- Last pinion of a servo's gear train: it turns the output wheel and carries the wheel that drives it.
- Datum: the face it rests on, z = 0.
- Runs greased on a fixed, hardened pin of 1.19 mm. A roof at z 5.05 mm limits it.
- Output wheel: 22 teeth, module 0.4, 25 degrees, shift -0.25, at 6.0 mm centres, from z 1.85 to 4.85 mm. Ratio 2.75:1.
- Driving wheel: bore 3.2 mm, from z 0 to 1.5 mm, to be fixed on this pinion for good.
- Worst load: 86 N at the teeth, 0.15 N m through the joint with the wheel.
- We can't finish small bores after hardening.
- 60,000 a year.

The ratio gives 8 teeth. That few would be undercut, so they are shifted outwards by 0.25 module. The root circle is then 2.4 mm and leaves 0.6 mm round the 1.2 mm bore. There is no room for a bush, so the steel runs straight on the hardened pin with 0.01 mm of play.

The 86 N call for steel. It is 42CrMo4 as sold, quenched and tempered, because a bore hardened later couldn't be finished.

The blank is turned and reamed, then hobbed from end to end in one pass. The lower 1.5 mm is turned down to 3.24 mm before hobbing. The tooth stubs left there bite into the wheel's 3.2 mm bore like a knurl, and the full teeth above form a shoulder. The press squeezes the bore and can take up its 0.01 mm of play, so the 1.2 mm reamer is passed through again once the wheel is on.

At 4.9 mm long it has 0.15 mm of float, and its full teeth cover the output wheel's face at either end of it.

CAD program (CadQuery, mm):

```python
"""Third pinion."""

from math import acos, cos, pi, radians, sin, tan
import cadquery as cq

# The shift works against undercut of the pinion, and the relief keeps a land on its tips.
pinion_teeth, module, pressure_angle, shift, relief = 8, 0.4, 25, 0.25, 0.04
tip_d = round(module * (pinion_teeth + 2 * (1 + shift - relief)), 2)

WHEEL_PRESS = 0.04
BREAK = 0.1
MIDDLE_PIN_D = 1.2
THIRD_FACE = 1.5
THIRD_SEAT_D = 3.2
THIRD_SEAT_L = THIRD_FACE
THIRD_L = 4.9


def tooth_plan(count, module, pressure_angle, shift, tip_d):
    """Involute teeth with round roots, the first of them on +X."""
    alpha, pitch_r = radians(pressure_angle), module * count / 2
    base_r, root_r, tip_r = pitch_r * cos(alpha), pitch_r - module * (1.25 - shift), tip_d / 2
    thickness = module * (pi / 2 + 2 * shift * tan(alpha))

    def half_angle(r):
        roll = acos(min(base_r / r, 1))
        return thickness / (2 * pitch_r) + tan(alpha) - alpha - tan(roll) + roll

    def at(r, angle):
        return r * cos(angle), r * sin(angle)

    radii = [base_r + (tip_r - base_r) * f for f in (0, 0.03, 0.12, 0.3, 0.6, 1)]
    land, foot, step = half_angle(tip_r), half_angle(base_r), 2 * pi / count
    plan = cq.Workplane("XY").moveTo(*at(base_r, -foot))
    for k in range(count):
        mid = k * step
        plan = (
            plan.spline([at(r, mid - half_angle(r)) for r in radii[1:]], includeCurrent=True)
            .threePointArc(at(tip_r, mid), at(tip_r, mid + land))
            .spline([at(r, mid + half_angle(r)) for r in radii[-2::-1]], includeCurrent=True)
            .threePointArc(at(root_r, mid + step / 2), at(base_r, mid + step - foot))
        )
    return plan.close()


length = THIRD_L
bore = MIDDLE_PIN_D
seat_d = THIRD_SEAT_D
seat_l = THIRD_SEAT_L

seat_r, tip_r = (seat_d + WHEEL_PRESS) / 2, tip_d / 2
blank = (
    cq.Workplane("XZ")
    .polyline([(bore / 2 + BREAK, 0), (seat_r - BREAK, 0), (seat_r, BREAK), (seat_r, seat_l), (tip_r + BREAK, seat_l), (tip_r + BREAK, length),
               (bore / 2, length), (bore / 2, BREAK)])
    .close()
    .revolve(360, (0, 0, 0), (0, 1, 0))
)

result = blank.intersect(tooth_plan(pinion_teeth, module, pressure_angle, shift, tip_d).extrude(length))
```
